Design the back and sides of an outdoor meter box, 20,000 a year, under 0.9 kg. Heights run from its bottom edge, x from the centre line, depths from the outer back; mm.

- Wall: 6.3 screws at x 0, heights 56 and 442. Rear fasteners stand out up to 3.5.
- Floor, 181 wide: 3 mm fixings at height 11; back x ±67, sides depth 22 and 86.
- Shelf: same at 208; x ±51, depth 30.
- Cap: same at 473; x 0 and ±66, depth 65. Body top 481, front 104.
- M4 screws from the front: (0, 260), (0, 378), (±12.7, 149), and (-75, 222) for a neutral bar on a 9 x 70 seat centred at height 200, depth 6.
- Covers lap at heights 192 to 209, 6 deep.
- Optional conduits: back (54, 55), 3/4 to 1-1/2 inch; sides height 60, depth 45, 1 to 2 inch.
- Earth hole 6.5 at (-65, 55).

A meter pushes 250 N, pulls 190 N.

Back and sides make one U, so two bends do the work and the upright corners have no seam. I use 5052 aluminium, 1.5 mm thick: the blank is about 387 x 481 mm and weighs 0.75 kg, where 1 mm steel would weigh 1.46 kg. Over the 181 mm floor that makes the box 184 mm wide.

It is pierced, embossed and sheared from coil, then folded with an inside radius of 1.5 mm. Two bosses, 21 mm across, stand 4 mm toward the wall and keep the 3.5 mm fasteners off it. The neutral's seat is pressed 4.5 mm forward with 45° flanks.

Sheet of 1.5 mm holds only two M4 threads, so the five screw places get 5.94 mm holes for clinch nuts. Rivet holes are 3.3 mm for 3 mm rivets, to take up the scatter of the bends.

Conduit openings are nested rings, sheared but left wedged in the sheet, so the installer breaks out only the size needed.

CAD program (CadQuery, mm):

```python
"""Body."""

from math import degrees
import cadquery as cq

WIDTH, HEIGHT, DEPTH = 184, 481, 104
SHEET = 1.5  # also the inside radius of its bends
BEND = 2 * SHEET
INSIDE = WIDTH / 2 - SHEET
NOTCH_HIGH, NOTCH_DEEP = 17, 6  # where the two covers lap
BOSS_D, BOSS_H, BOSS_HOLE, BOSS_HEIGHTS = 21, 4, 7, (56, 442)
EARTH_HOLE, EARTH_AT = 6.5, (-65, 55)
TRADE = {"1/2": 22.2, "3/4": 28.2, "1": 34.9, "1-1/4": 44, "1-1/2": 50.4, "2": 62.7}  # NEMA 250 conduit openings
BACK_RINGS, BACK_RINGS_AT = ("1-1/2", "1-1/4", "1", "3/4"), (54, 55)
SIDE_RINGS, SIDE_RINGS_DEPTH, SIDE_RINGS_HEIGHT = ("2", "1-1/2", "1-1/4", "1"), 45, 60
RING_STEP = 1  # the most that a knockout's ring stands out of the sheet; the rest of its edge stays wedged in it
RIVET_HOLE = 3.3
CLINCH = {4: (5.94, 7.8, 3), 5: (7.52, 9.4, 3.8)}
FLANGE_RIVET = 9
BOTTOM_HEIGHT, BOTTOM_RIVET_X, BOTTOM_RIVET_DEPTHS = 2, 67, (22, 86)
CAP_TOP = HEIGHT + BEND
CAP_RIVET_XS = (-66, 0, 66)
CAP_RIVET_DEPTH = 65
CAP_RIVET_DROP = 11
BARRIER_HEIGHT = 199
TAB_X = 51
TAB_DEPTH = 30
SOCKET_HEIGHT = 319
BRIDGE_SCREW = 59
STAB_X = 25.4 / 2
BRACKET_HEIGHT = 149
NEUTRAL_X = -75
BOND_HEIGHT = 222
PAD, PAD_R, PAD_H, PAD_Y = (9, 70), 3, 4.5, -22  # holds the strap off the back, over the heads of the terminals' screws
SIDES = (-1, 1)

# Places on the back are (x, height), places on the sides are (y, height)
BACK_RIVETS = [(x, CAP_TOP - CAP_RIVET_DROP) for x in CAP_RIVET_XS]
BACK_RIVETS += [(s * BOTTOM_RIVET_X, BOTTOM_HEIGHT + FLANGE_RIVET) for s in SIDES]
BACK_RIVETS += [(s * TAB_X, BARRIER_HEIGHT + FLANGE_RIVET) for s in SIDES]
SIDE_RIVETS = [(-CAP_RIVET_DEPTH, CAP_TOP - CAP_RIVET_DROP)]
SIDE_RIVETS += [(-d, BOTTOM_HEIGHT + FLANGE_RIVET) for d in BOTTOM_RIVET_DEPTHS]
SIDE_RIVETS += [(-TAB_DEPTH, BARRIER_HEIGHT + FLANGE_RIVET)]
BRIDGE_SCREWS = [(0, SOCKET_HEIGHT + s * BRIDGE_SCREW) for s in SIDES]
BRACKET_SCREWS = [(s * STAB_X, BRACKET_HEIGHT) for s in SIDES]

# Knockouts lie on the inner face of the sheet, with y up and z into the box
BODY_KNOCKOUTS = [(cq.Plane((BACK_RINGS_AT[0], -SHEET, BACK_RINGS_AT[1]), (1, 0, 0), (0, -1, 0)), BACK_RINGS)]
BODY_KNOCKOUTS += [
    (cq.Plane((s * INSIDE, -SIDE_RINGS_DEPTH, SIDE_RINGS_HEIGHT), (0, -s, 0), (-s, 0, 0)), SIDE_RINGS) for s in SIDES
]


def back_holes(points, d, depth=0):
    """Cutters for holes through one sheet, whose rear face lies at a depth in front of the box's outer back."""
    return cq.Workplane("XZ", origin=(0, -depth, 0)).pushPoints(points).circle(d / 2).extrude(SHEET)


def ring_tilts(rings):
    """Each ring of a knockout from the outside in: its radius, and the angle that it is bent at its tie."""
    tilt = degrees(RING_STEP / TRADE[rings[0]])
    return [(TRADE[ring] / 2, (-1) ** n * tilt) for n, ring in enumerate(rings)]


def knockout(body, plane, rings):
    """A slug and its rings, sheared without a gap and left in the wall. The ties, on -y, are not drawn; the tool must leave them wider outward, so that they break from the middle."""
    bent = cq.Location(plane)
    for r, tilt in ring_tilts(rings):
        hinge = cq.Location((0, -r - SHEET, 0))
        bent = bent * hinge * cq.Location((0, 0, 0), (1, 0, 0), tilt) * hinge.inverse
        punch = cq.Workplane(plane).cylinder(2 * BEND, r)
        sheet = cq.Workplane(cq.Plane(bent)).rect(3 * r, 3 * r).extrude(-SHEET)
        body = body.cut(punch).union(punch.intersect(sheet))
    return body


# Bent sheet, open at the front, top and bottom
body = (
    cq.Workplane(origin=(0, -DEPTH, 0))
    .box(WIDTH, DEPTH, HEIGHT, centered=(True, False, False))
    .edges("|Z and >Y")
    .fillet(BEND)
    .faces("<Y or <Z or >Z")
    .shell(-SHEET)
)
body = body.cut(
    cq.Workplane(origin=(0, -DEPTH, BARRIER_HEIGHT + SHEET)).box(WIDTH, 2 * NOTCH_DEEP, NOTCH_HIGH)
)

# Earth and rivet holes
body = body.cut(back_holes([EARTH_AT], EARTH_HOLE)).cut(back_holes(BACK_RIVETS, RIVET_HOLE))
body = body.cut(
    cq.Workplane("YZ", origin=(-WIDTH / 2, 0, 0)).pushPoints(SIDE_RIVETS).circle(RIVET_HOLE / 2).extrude(WIDTH)
)

# Bosses toward the wall
boss_places = cq.Workplane("ZX").pushPoints([(z, 0) for z in BOSS_HEIGHTS])
bosses = boss_places.circle(BOSS_D / 2 + BOSS_H).extrude(BOSS_H, taper=45)
boss_holes = cq.Workplane("ZX").pushPoints([(z, 0) for z in BOSS_HEIGHTS]).circle(BOSS_HOLE / 2).extrude(2 * BOSS_H)
body = body.union(bosses).cut(bosses.translate((0, -SHEET, 0))).cut(boss_holes)

# Pad for the neutral
pad = (
    cq.Workplane("XZ", origin=(NEUTRAL_X, -SHEET, BOND_HEIGHT + PAD_Y))
    .sketch()
    .rect(PAD[0] + 2 * PAD_H, PAD[1] + 2 * PAD_H)
    .vertices()
    .fillet(PAD_R + PAD_H)
    .finalize()
    .extrude(PAD_H, taper=45)
)
body = body.union(pad).cut(pad.translate((0, SHEET, 0)))

# Clinch nuts
body = body.cut(back_holes(BRIDGE_SCREWS + BRACKET_SCREWS, CLINCH[4][0]))
body = body.cut(back_holes([(NEUTRAL_X, BOND_HEIGHT)], CLINCH[4][0], PAD_H))

for plane, rings in BODY_KNOCKOUTS:
    body = knockout(body, plane, rings)

result = body
```
